A battery cell sits behind the connector panel of a robot's base and has to be changed from outside, with the panel in place. I need the lid for that opening.

Datum is the centre of the window in the panel, which is 28 mm wide and 62 high with 8 mm corners. The panel is 4 mm aluminium, with M3 threads right through it at (±20.5, ±20). The cap screws for them are M3 x 8 and go in with medium thread locker, which also seals the threads. Four standoffs, 4.2 mm thick, carry the cell's board and end flush in the panel's outer face at (±17, ±32); the board's screws seal their bores from behind. Foam 1.5 mm thick and 3 mm wide is to lie round the window and be squeezed to 1 mm. The free panel face reaches 27 mm to either side, 41 up and 50 down, where connectors and screws begin. Behind the outer face, 3 mm of depth are free.

The lid must keep out dust and splashes to IP54 and carries no load. It is opened about once a year. Quantity: 200 a year.

A lid with a rebate on one side and a thin collar below it would need a mould or much milling. At 200 a year I have it sintered in PA12 and painted.

The plate is 49 by 78 mm and 4 mm thick, inside the free field. A rebate 1 mm deep takes the foam, and the rim outside it bears hard on the panel. The screws therefore clamp solid, and the foam is always squeezed by a third, however hard they are tightened.

A collar with a 1.5 mm wall enters the window by 2 mm, with 0.3 mm of play on each side and a chamfered end. It centres the lid and keeps the foam from creeping into the opening. The holes are 3.4 mm. Between them and the rebate 1.5 mm of rim is left, which is the narrowest place. The holes lie outside the foam, so there the locker on the screws keeps splashes out of the base. It has to be put on afresh each time the lid is closed, and dry screws won't do. The rim also covers the standoffs' ends, 0.8 mm outside the rebate, and none of them may stand proud of the panel.

CAD program (build123d, mm):

```python
"""Battery hatch. The encoders' cell is changed through it, with the panel in place. Its rim bears on the panel, and the gasket lies in a rebate round its spigot."""

from build123d import *

GASKET = 1
LEAD = 0.5
CLEAR = {2.5: 2.9, 3: 3.4, 4: 4.5, 5: 5.5, 6: 6.6, 8: 9, 10: 11}
HATCH, HATCH_THICK, HATCH_SCREWS = (49, 78), 4, [(x, y) for x in (-20.5, 20.5) for y in (-20, 20)]
HATCH_WINDOW, HATCH_CORNER, HATCH_SEAL, HATCH_SPIGOT = (28, 62), 8, 3, (0.3, 1.5, 2)  # the gasket's width; the spigot's play, wall and depth


def hatch_window(grow):
    with BuildSketch() as sketch:
        RectangleRounded(HATCH_WINDOW[0] + 2 * grow, HATCH_WINDOW[1] + 2 * grow, HATCH_CORNER + grow)
    return sketch.sketch.face()


play, wall, deep = HATCH_SPIGOT
with BuildPart() as part:
    with BuildSketch():
        RectangleRounded(*HATCH, 5)
        with Locations(HATCH_SCREWS):
            Circle(CLEAR[3] / 2, mode=Mode.SUBTRACT)
    extrude(amount=HATCH_THICK)
    with BuildSketch():
        add(hatch_window(HATCH_SEAL + play))
    extrude(amount=GASKET, mode=Mode.SUBTRACT)
    with BuildSketch(Plane.XY.offset(GASKET)):
        add(hatch_window(-play))
        add(hatch_window(-play - wall), mode=Mode.SUBTRACT)
    extrude(amount=-GASKET - deep)
    chamfer(part.faces().sort_by(Axis.Z)[0].outer_wire().edges(), LEAD)

result = part.part
```
